A gantry's cross beam rests on a carriage at each side. This part joins the beam's left end to its carriage and stops the head at the end of its stroke.

Datum: centre of the carriage's top face, x rearward, y toward the table.
- Carriage: x ±56, y ±52. M5 threads at x ±17 and ±51, y ±44. Two 5 mm dowels at (0, ±44) stand 5 mm proud.
- Beam bracket, on top: M5 screws at x 18 and 38, y 0 and 38; 5 mm dowels at x 28, y 0 and 38.
- The beam's end housing hangs over x -58 to -2, y -32 to 25, 11 mm above the carriage. From there the beam runs on toward the table, 14 mm above the carriage.
- Cable tray: M5 screws at (80, ±12).
- The head, driven slowly on to its stop, pushes with up to 450 N at y = 63, x -61 to -35. The stop must be soft.
- Weight carried: 130 N.

100 a year. The beam must return to its place after removal.

The low beam housing sets the thickness. A 10 mm plate leaves 1 mm under it and offers the bracket's M5 screws up to two diameters of thread in aluminium. One of the carriage screws lies below the beam, where 4 mm is too low for its head, so all four heads sink into counterbores.

Position comes from dowels. Reamed 5.03 mm holes slip over the carriage's pins, and 4.98 mm holes grip the pins for the bracket.

For the soft stop, a notch 26 mm wide and 9 mm deep in the table-side edge holds a rubber block. 450 N over 26 x 10 mm is 1.7 MPa, which rubber takes. The notch backs the block on three sides, so glue only keeps it from falling out.

The plate runs rearward to x = 120 for the tray, with a narrower tail. It is milled from 6061 plate, since counterbores and reamed holes need machining anyway.

The part in OpenSCAD (millimetres):

```openscad
// Left beam plate.

$fn = 96;
eps = 0.01;

CLEAR_5 = 5.5;
DOWEL_TIGHT = 4.98;
DOWEL_SLIP = 5.03;
PROFILE_BOTTOM = -28;
CARRIAGE_W = 104;
PLATE_ROWS = [-51, -17, 17, 51];
PLATE_Y = 44;
PLATE_T = 10;
CBORE_D = 9.5;
CBORE_H = 5.2;
Y_CARRIAGE = 470;
X_AXIS_Y = 440;
BUMPER_X = [-61, -35];
BUMPER_IN = 9;
PLATE_R = 5;
BEAM_PLATE_X = [-64, 120];
BRACKET_Y = 38;
BRACKET_FOOT = [20, 40];
TRAY_X = 80;
BEAM_TAIL = [68, 28];  // where the plate narrows, and how far its tail reaches away from the table

PLATE_DOWELS = [for (s = [-1, 1]) [0, s * PLATE_Y]];
BEAM_BACK = X_AXIS_Y - PROFILE_BOTTOM;
BEAM_PLATE_SCREWS = [for (i = [1, 3], s = [-1, 1]) [PLATE_ROWS[i], s * PLATE_Y]];
BRACKET_DOWEL = (BRACKET_FOOT[0] + BRACKET_FOOT[1]) / 2;

// The points of a square corner p between its neighbours a and b, rounded by r.
function corner(a, p, b, r) =
    let (u = (a - p) / norm(a - p), v = (b - p) / norm(b - p), n = $fn / 4)
    r == 0 ? [p] :
    [for (i = [0:n]) p + r * (u * (1 - sin(90 * i / n)) + v * (1 - cos(90 * i / n)))];

function xy(p) = [p[0], p[1]];

// A polygon with square corners; the third number rounds that corner.
module outline(points) {
    n = len(points);
    polygon([
        for (i = [0:n - 1])
            each corner(xy(points[(i + n - 1) % n]), xy(points[i]), xy(points[(i + 1) % n]), points[i][2])
    ]);
}

// Holes through the plate.
module through(d, spots) {
    for (p = spots)
        translate([p[0], p[1], -eps])
            cylinder(d = d, h = PLATE_T + 2 * eps);
}

module counterbored(spots) {
    through(CLEAR_5, spots);
    for (p = spots)
        translate([p[0], p[1], PLATE_T - CBORE_H])
            cylinder(d = CBORE_D, h = CBORE_H + eps);
}

// The beam bracket's two columns of holes that stand over the plate.
function on_beam_plate(inner, rows) =
    [for (x = rows, y = [0, inner * BRACKET_Y]) [BEAM_BACK - Y_CARRIAGE + x, y]];

// On a Y carriage; x runs rearward, and inner is the sign of y toward the table.
// The left plate has -1: its y runs away from the table, against the brief's.
module beam_plate(inner) {
    front = BEAM_PLATE_X[0];
    rear = BEAM_PLATE_X[1];
    neck = BEAM_TAIL[0];
    tail = BEAM_TAIL[1];
    side = CARRIAGE_W / 2;
    notch = [
        [BUMPER_X[1], side, 0],
        [BUMPER_X[1], side - BUMPER_IN, PLATE_R],
        [BUMPER_X[0], side - BUMPER_IN, PLATE_R],
        [BUMPER_X[0], side, 0]
    ];
    points = concat(
        [
            [front, -side, 2],
            [neck, -side, 2],
            [neck, -tail, PLATE_R],
            [rear, -tail, 2],
            [rear, side, 2]
        ],
        notch,
        [[front, side, 1]]
    );
    difference() {
        linear_extrude(PLATE_T)
            outline([for (p = points) [p[0], inner * p[1], p[2]]]);
        counterbored(BEAM_PLATE_SCREWS);
        through(DOWEL_SLIP, PLATE_DOWELS);
        through(5, concat(on_beam_plate(inner, BRACKET_FOOT), [for (s = [-1, 1]) [TRAY_X, s * 12]]));
        through(DOWEL_TIGHT, on_beam_plate(inner, [BRACKET_DOWEL]));
    }
}

beam_plate(-1);
```
